- Ties a robot's plastic skirt to its base plate.
- Datum: the plate's top face, at a 7 mm hole 228 mm from the robot's axis. The plate is 4 mm thick.
- The skirt's inside is an upright cylinder of 247 mm radius. The bracket goes onto it before the skirt is lowered over the robot, and no fixing may show outside.
- After that, only the plate's underside can be reached. An M5 screw with a 1 mm washer comes up from there.
- Load: a shove of 200 N on the skirt, taken by one bracket about 28 mm above the plate.
- Dry indoor floors.
- Five a robot, 750 a year.

Nobody can hold a nut inside the closed skirt, so the bracket carries the thread itself. Steel of 5 mm gives M5 six turns, and a 10 mm screw ends flush with the foot's top.

It is a simple angle, laser-cut, bent once, tapped, tumbled and zinc-plated. The upright is 45 mm high and 26 mm wide. It stays flat: against the 247 mm curve the glue gap runs from 0.5 mm in the middle to about 0.16 mm at the edges, which adhesive fills. A flat more than 31 mm wide would touch the skirt at its edges first.

The shove acts about 25 mm above the middle of the foot and bends it with 5 N m. Beside the threaded hole 21 mm of width remain, and the stress is about 60 MPa.

The plate's 7 mm hole leaves the screw 1 mm of play each way, for centring the skirt.

The model, in OpenSCAD:

```openscad
// Skirt bracket.

$fn = 96;

WALL = 3;
HEM_R = 250;
SKIRT_BRACKET = [26, 45, 5];  // width, height, thickness
SKIRT_BOLT_R = 228;

SKIRT_BRACKET_X = HEM_R - WALL - 0.5 - SKIRT_BRACKET[2] / 2 - SKIRT_BOLT_R;

eps = 0.1;

// Points of an arc around centre, from angle a to angle b.
function arc(centre, r, a, b, steps = $fn / 4) =
    [for (i = [0:steps]) let (t = a + (b - a) * i / steps) centre + r * [cos(t), sin(t)]];

// An L-shaped strip from x = start, up along the middle line x = upright,
// with a square bend of one thickness' inside radius.
module bent(start, upright, height, thickness, width) {
    centre = [upright - 1.5 * thickness, 2 * thickness];
    rotate([90, 0, 0])
        linear_extrude(width, center = true)
            polygon(concat(
                [[start, 0]],
                arc(centre, 2 * thickness, -90, 0),
                [[upright + thickness / 2, height], [upright - thickness / 2, height]],
                arc(centre, thickness, 0, -90),
                [[start, thickness]]
            ));
}

difference() {
    bent(-12, SKIRT_BRACKET_X, SKIRT_BRACKET[1], SKIRT_BRACKET[2], SKIRT_BRACKET[0]);
    translate([0, 0, -eps])
        cylinder(d = 5, h = SKIRT_BRACKET[2] + 2 * eps);
}
```
